- The forearm of a robot is bolted to its drive through a round hole in the root of its fork. This part closes the hole afterwards.
- Datum: the fork's root face. The hole is 51 mm across for 6 mm of depth, then 50 mm for the last 2 mm of the wall; the casting is aluminium.
- The wrist sweeps past 5 mm in front of the face, so nothing may stand out further than that.
- Behind the wall, 2 mm from it, stands the motor that tilts the wrist. Beyond the motor run loose cables, which must not be chafed.
- It carries no load, but has to stay in place under vibration and keep out dust and oil mist.
- A dealer has to get it out again from the front, without prying at the painted casting, when the drive is changed.
- One per arm, 150 a year.

The cap only has to close a hole and come out again from the front. I turn it from 6061-T6, which expands with the aluminium casting, so the press fit hardly changes from cold to warm.

It is a plain disc, 6 mm thick and 51.09 mm across. With 0.09 mm of interference in the 51 mm hole it needs no screws or sealing ring. It is pressed in until it is flush with the fork's root, clear of the wrist. A chamfer of 0.5 mm at the inner end leads it in, and one of 1 mm finishes the visible edge.

An M6 thread goes through the middle. A long screw with a bridge and a nut draws the cap out by it, so no lever touches the paint. The screw goes in by six turns, level with the cap's back and no deeper, because the motor is only 4 mm behind; it is then held still while the nut is turned. In use a short set screw closes the thread.

CAD program (FreeCAD, mm):

```python
"""Root cap."""

import FreeCAD as App
import Part
from FreeCAD import Vector

TIGHT = 0.09
LEAD_IN = 0.5
ROOT_HOLE = 51
ROOT_SEAT = 6
ROOT_PULLER = 6


def half_section(points):
    """The profile (r, z) of a round piece."""
    corners = [Vector(r, 0, z) for r, z in points]
    return Part.Face(Part.makePolygon(corners + corners[:1]))


def drill(shape, on, points, d, depth):
    """Plain holes that go down from a plane."""
    for x, y in points:
        shape = shape.cut(Part.makeCylinder(d / 2, depth, Vector(x, y, on - depth)))
    return shape


ROOT_CAP = [(0, 0), (ROOT_HOLE / 2 - 1, 0), ((ROOT_HOLE + TIGHT) / 2, -1), ((ROOT_HOLE + TIGHT) / 2, 1 - ROOT_SEAT), ((ROOT_HOLE + TIGHT) / 2 - LEAD_IN, -ROOT_SEAT), (0, -ROOT_SEAT)]

cap = half_section(ROOT_CAP).revolve(Vector(0, 0, 0), Vector(0, 0, 1), 360)
cap = drill(cap, 0, [(0, 0)], ROOT_PULLER, ROOT_SEAT)

result = cap
Part.show(result)
```
